Between the lifting carriage of a palletizing arm and its column there is a gap at each side where fingers could reach the guide blocks; this part closes it. It is held on the side edge of the carriage's flange, 330 mm high and 15 thick (14 at this edge, where its back is faced), by three M5 screws 7.5 mm behind its front, at mid-height and 145 mm above and below. The column's front face lies 81 mm behind the flange's front. As the carriage moves, the part passes a fixed cover strip only 2 mm inside the flange's edge, and must not touch it when someone leans on it with 100 N. The hall is dusty, and 240 are needed each year.

A flat sheet is enough, since the flange's edge already lies in the plane that has to be closed. It is 2 mm cold-rolled steel, laser-cut and powder coated, with no bend and no bracket.

The height matches the flange's 330 mm. The width is 77 mm, which ends 4 mm before the column: close enough to keep fingers out, and clear of it along the whole stroke. Three 5.5 mm holes lie 7.5 mm from the front edge, over the flange's threads.

The sheet reaches 63 mm beyond the flange, so its stiffness has to keep it off the cover strip. A leaning hand bears on some 80 mm of the free edge, and only the screws hold the sheet, 69.5 mm from that edge. Counting a strip 80 mm wide, a push of 100 N bends it by about 100 × 69.5³/(3 × 210,000 × 53.3) = 1.0 mm, half the 2 mm gap. Corners are rounded by 3 mm and the long edges broken, since hands come near them. The plain outline fits either side of the carriage.

The part in build123d (millimetres):

```python
"""Carriage cheek, lying flat: x runs back from the flange's front, y along the height from its middle, z out from the flange's edge."""

from build123d import *

CLEAR = {4: 4.5, 5: 5.5, 6: 6.6, 8: 9, 10: 11, 12: 13.5, 16: 17.5}
EDGE_BREAK = 0.3  # the outline's cut edges are brushed off by this much by hand, before coating
SHEET = 2
ROOT_H = 330
ROOT_T = 15
CHEEK_W = 77
CHEEK_HOLES = (-145, 0, 145)


def rounds(d, z0, z1, points=((0, 0),), mode=Mode.ADD, plane=Plane.XY):
    with Locations(*[plane.location * Pos(x, y, (z0 + z1) / 2) for x, y in points]):
        Cylinder(d / 2, abs(z1 - z0), mode=mode)


def holes(d, z0, z1, points=((0, 0),), plane=Plane.XY):
    rounds(d, z0, z1, points, Mode.SUBTRACT, plane)


def carriage_cheek_blank():
    with BuildPart() as cheek:
        with BuildSketch():
            RectangleRounded(CHEEK_W, ROOT_H, 3, align=(Align.MIN, Align.CENTER))
        extrude(amount=SHEET)
        holes(CLEAR[5], 0, SHEET, [(ROOT_T / 2, y) for y in CHEEK_HOLES])
    return cheek.part


blank = carriage_cheek_blank()
t = SHEET

with BuildPart() as piece:
    add(blank)
    normals = {}
    for face in piece.faces():
        for edge in face.edges():
            normals.setdefault(edge, []).append(face.normal_at(edge @ 0.5))
    square = [edge for edge, pair in normals.items() if abs(pair[0].dot(pair[-1])) < 0.01]
    chamfer([edge for edge in square if abs(edge.length - t) > 0.01 and not (edge.is_closed and edge.radius < 10)], EDGE_BREAK)

result = piece.part
```
